A robot's trunk tilts in a fork: a reducer carries one side, and this pivot joins the trunk's other cheek to a ball bearing in the fork. Measured outward from the cheek's inner face, the aluminium cheek is 10 mm thick with a 14 mm bore, and the fork's upright runs from 12 to 22 mm with a smooth 30 mm bore in which a 6903 bearing (17 × 30 × 7 mm, inner ring 21.2 mm over its shoulder) must be free to slide 1.5 mm either way. The pivot carries up to 1,200 N across its axis while it rocks through 30°, and ten are needed a year.

The bearing has to sit in the middle of the upright, from 13.5 to 20.5 mm, to have its 1.5 mm of float on both sides. That places the shoulder and sets the pin's length.

A 14.03 mm shank is pressed into the cheek. It starts 0.5 mm inside the cheek's inner face, so nothing stands proud there. A 21 mm collar seats on the cheek's outer face and reaches to the bearing. It touches only the inner ring, which is 21.2 mm over its shoulder. The bearing seat is 17.01 mm, a light press, so the inner ring turns with the pin and the outer ring does the sliding.

The load acts 7 mm out from the cheek: 1,200 × 7 / 269 mm³ = 31 MPa in the shank. The bores set the diameters, not strength.

C45 bar, turned in two chuckings and blackened, gives hard-wearing seats. All ends have 0.4 mm lead-ins for pressing.

CAD program (build123d, mm):

```python
"""Idler pin."""

from build123d import *

PRESS = 0.02
SNUG = 0.01
BEARINGS = {"6805": (25, 37, 7, 28.8), "6803": (17, 26, 5, 19.9), "6903": (17, 30, 7, 21.2), "688": (8, 16, 5, 10.6)}  # bore, outside, width, inner ring
PLATE = 10
FORK_HALF = 101
IDLER_X = PLATE + 2 - FORK_HALF
IDLER_FLOAT = 1.5  # the idler bearing slides so far either way in its upright, and takes up the tolerances of the stack
LEAD_IN = 0.4


def stepped(steps, bore_d=0, lead=LEAD_IN):
    """Profile of a shaft from (diameter, from, to) steps, with lead-ins at both ends."""
    corners = [(d / 2, z) for d, *ends in steps for z in ends]
    (r0, z0), (r1, z1) = corners[0], corners[-1]
    inside = [(bore_d / 2 + lead, z1), (bore_d / 2, z1 - lead), (bore_d / 2, z0 + lead), (bore_d / 2 + lead, z0)] if bore_d else [(0, z1), (0, z0)]
    return [(r0 - lead, z0), (r0, z0 + lead), *corners[1:-1], (r1, z1 - lead), (r1 - lead, z1), *inside]


IDLER_SEAT = FORK_HALF + IDLER_X + IDLER_FLOAT
IDLER_PIN = stepped([(14 + 1.5 * PRESS, 0.5, PLATE), (21, PLATE, IDLER_SEAT), (17 + SNUG, IDLER_SEAT, IDLER_SEAT + BEARINGS["6903"][2])])
profile = IDLER_PIN
plane = Plane.XY

with BuildPart() as piece:
    with BuildSketch(Plane(plane.origin, plane.x_dir, -plane.y_dir)):
        with BuildLine():
            Polyline(*profile, close=True)
        make_face()
    revolve(axis=Axis(plane.origin, plane.z_dir))

result = piece.part
```
